- Sits between a toy drone's battery and its main board: roof for one, carrier for the other.
- Datum: the floor under the cell, z = 0, at the drone's middle; y to the rear.
- Cell: 42 × 25 × 7.5 mm, slides in from the rear; may swell by a tenth.
- Shell: four screw bosses at (±18, ±18), 3.6 mm across, tops at z = 10.9.
- Board: 42 mm square, 0.8 mm thick, underside at z = 11.7. Screw holes at (±18, ±18), 1.7 mm peg holes at (6.5, ±18). Plugs are pushed home with about 10 N.
- Behind the board, over the cell, the mated battery plugs need a place: 11 × 6.4 × 3.4 mm, with two 1.4 mm leads to the board and two to the cell. They must come out by the doorway, 26 mm wide and 14.1 mm high.
- Door: at y = 35.5. Its 2.4 mm pins lie at y = 36.4, z = −1.65, in grooves open at the top, from 12.8 to 16.4 mm on either side. They must not lift out.
- 200,000 a year; mass counts.

Four jobs meet here, and one PP moulding does them all under the board's own four screws.

The 0.8 mm plate lies 8.5 mm above the cell's floor, so a cell swollen to 8.25 mm in its middle still slides. Two low rails hold down only the cell's edges. Large openings under the board save mass.

At each corner an ear fits over the shell's boss and spaces the board 0.8 mm above it. A push on a plug goes through the ears into the bosses, not into the thin plate. Two pegs place the board.

Behind the board stands a pocket, open to the rear and 4.7 mm high inside, for the 3.4 mm plugs. A 3.2 mm slot in its roof passes the board's leads but not the plugs, and a notch in its floor passes the cell's. Three more slots lighten the roof.

Two legs reach down to 0.15 mm above the door's pins and shut them in.

In the injection mould only the pocket needs a slide; the legs lie in the core.

The part in build123d (millimetres):

```python
"""Battery deck. The roof of the cell's tunnel, which carries the board and the pocket for the battery's plugs.

Drawn with z = 0 at the plate's underside, 8.5 mm above the cell's floor. Constants that end in _Z are heights above the ground on which the drone stands.
"""

import math
from build123d import *

DRAFT = 0.6
CUT = Mode.SUBTRACT
WALL = 0.75  # of the shell; the hinge's height follows from it
SCREW_FREE = 1.9
BOSS_D = 3.4
CELL_L = 42
CELL_T = 7.5
CELL_TAB = (18, 5, 0.3)  # pull tab of tape, folded across the cell's end
BAY_HALF = 13
BAY_Z = 76.2
BAY_END = 37.5
LINTEL_Z = 90.3
DOOR_T = 1.8
DOOR_PIN_D = 2.4
DOOR_PIN_END = 16.4
DOOR_Y, DOOR_Z = BAY_END - 0.2 - DOOR_T / 2, BAY_Z - WALL - DOOR_T / 2  # hinge axis
CELL_FRONT = DOOR_Y - DOOR_T / 2 - CELL_TAB[2] - CELL_L
DECK_Z, DECK_T, DECK_EAR_H, DECK_SPIGOT = 84.7, 0.8, 3.2, 2.4  # the tunnel under it takes a cell that has swollen by a tenth
DECK_REAR, DECK_RAIL = DOOR_Y - DOOR_T / 2 - 0.1, 10.8
POCKET_Y = 22.3
POCKET_LEAD_X, POCKET_SLOT, POCKET_NOTCH = 9.5, 3.2, (6, 29.5)  # slot in its roof for the board's leads, notch in its floor for the cell's
ROOF_SLOTS, ROOF_SLOT_W, ROOF_SLOT_L = (-9, -3, 3), 3, 10  # they lighten the roof and are too narrow to pass the plugs
BOARD_T = 0.8
BOARD_HOLES = 18
BOARD_PEGS, BOARD_PEG_D = [(6.5, BOARD_HOLES * side) for side in (1, -1)], 1.6  # they take the board one way round only
CORNERS = [(1, -1), (-1, -1), (-1, 1), (1, 1)]
ALONG_Y = Location(Plane.XZ)  # local x, y, z lie along x, z, -y


def lean(height, draft=DRAFT):
    return abs(height) * math.tan(math.radians(draft))


def post(d, root, tip, at=(0, 0), draft=DRAFT, mode=Mode.ADD):
    """A boss, pin or cored hole along z, d across at its tip and wider toward its root."""
    plane = Plane((*at, root), x_dir=(0.6, 0.8, 0), z_dir=(0, 0, tip - root))
    high = abs(tip - root)
    add(Solid.make_cone(d / 2 + lean(high, draft), d / 2, high, plane) if draft else Solid.make_cylinder(d / 2, high, plane), mode=mode)


def block(x0, x1, y0, y1, root, tip, draft=DRAFT, corner=0, mode=Mode.ADD):
    """A rib, pad or pocket along z, of these sizes at its tip and wider toward its root."""
    grow = lean(tip - root, draft)
    plane = Plane(((x0 + x1) / 2, (y0 + y1) / 2, root), x_dir=(1, 0, 0), z_dir=(0, 0, tip - root))
    base = Face.make_rect(abs(x1 - x0) + 2 * grow, abs(y1 - y0) + 2 * grow, plane)
    if corner:
        base = base.fillet_2d(corner + grow, base.vertices())
    add(Solid.extrude_taper(base, (0, 0, tip - root), draft) if draft else Solid.extrude(base, (0, 0, tip - root)), mode=mode)


def oblong(x, y, length, width, root, tip, draft=DRAFT, mode=Mode.ADD):
    """A block with round ends."""
    block(x - length / 2, x + length / 2, y - width / 2, y + width / 2, root, tip, draft, min(length, width) / 2 - 0.15, mode)


def plug_pocket():
    """The deck's hollow for the battery's plugs, open to the rear."""
    with BuildPart() as pocket:
        with Locations(ALONG_Y):
            block(0.25 - BAY_HALF, BAY_HALF - 0.25, DECK_T, LINTEL_Z - DECK_Z - 0.1, -DECK_REAR - 0.1, -POCKET_Y)
    return pocket.part


half, front, high = BAY_HALF + DECK_T, -BOARD_HOLES - 1.5, LINTEL_Z - DECK_Z
with BuildPart() as deck:
    with BuildSketch():
        for start, wide in ((front, 2 * DECK_RAIL + 3), (BOARD_HOLES, 2 * half)):
            with Locations((0, (start + DECK_REAR) / 2)):
                Rectangle(wide, DECK_REAR - start)
        with Locations((0, BOARD_HOLES), (0, -BOARD_HOLES)):
            Rectangle(2 * BOARD_HOLES, 3)
        with Locations(*[(side * (DOOR_PIN_END + BAY_HALF) / 2, DOOR_Y - 1.3) for side in (1, -1)]):
            Rectangle(DOOR_PIN_END - BAY_HALF - 0.2, 4)
        for start, end in ((1.5 - BOARD_HOLES, -1), (1, BOARD_HOLES - 1.5)):
            with Locations((0, (start + end) / 2)):
                RectangleRounded(2 * DECK_RAIL - 1, end - start, 2, mode=CUT)
    extrude(amount=DECK_T)
    for side in (1, -1):  # rails with a lead-in keep the cell's edges down; its middle may swell between them
        with BuildSketch(Plane.YZ.offset(side * DECK_RAIL)):
            low = BAY_Z + CELL_T + 0.4 - DECK_Z
            Polygon((CELL_FRONT, 0), (CELL_FRONT + 1, low), (POCKET_NOTCH[1] - 4, low), (POCKET_NOTCH[1] - 0.5, 0), align=None)
        extrude(amount=0.4, both=True)
    block(0.15 - half, half - 0.15, POCKET_Y - DECK_T + 0.1, DECK_REAR - 0.1, DECK_T, high + DECK_T)
    add(plug_pocket(), mode=CUT)
    for x in ROOF_SLOTS:
        oblong(x, (POCKET_Y + DECK_REAR) / 2, ROOF_SLOT_W, ROOF_SLOT_L, high + 1, high - 0.3, mode=CUT)
    block(POCKET_LEAD_X - POCKET_SLOT / 2, POCKET_LEAD_X + POCKET_SLOT / 2, POCKET_Y + 0.1, BAY_END, high + 1, high - 0.3, 0, mode=CUT)
    block(POCKET_NOTCH[0], BAY_HALF - 1, POCKET_NOTCH[1], BAY_END + 2, -1, DECK_T + 0.1, 0, 1, CUT)
    with Locations(*[(x * BOARD_HOLES, y * BOARD_HOLES) for x, y in CORNERS]):
        post(BOSS_D + 2, 0, DECK_EAR_H, draft=0)
        post(BOSS_D + 0.35, 0, DECK_SPIGOT, draft=2, mode=CUT)
        post(SCREW_FREE, 0, DECK_EAR_H, draft=0, mode=CUT)
    for at in BOARD_PEGS:
        post(BOARD_PEG_D - 0.05, DECK_T, DECK_EAR_H + BOARD_T + 0.2, at)
        post(BOARD_PEG_D - 0.65, DECK_EAR_H + BOARD_T + 0.2, DECK_EAR_H + BOARD_T + 0.7, at, 30)
    for side in (1, -1):  # legs that shut the door's pins in
        block(side * (BAY_HALF + 0.8), side * (DOOR_PIN_END - 0.3), DOOR_Y - 0.55, DOOR_Y + 0.55, 0, DOOR_Z + DOOR_PIN_D / 2 + 0.15 - DECK_Z)

result = deck.part
```
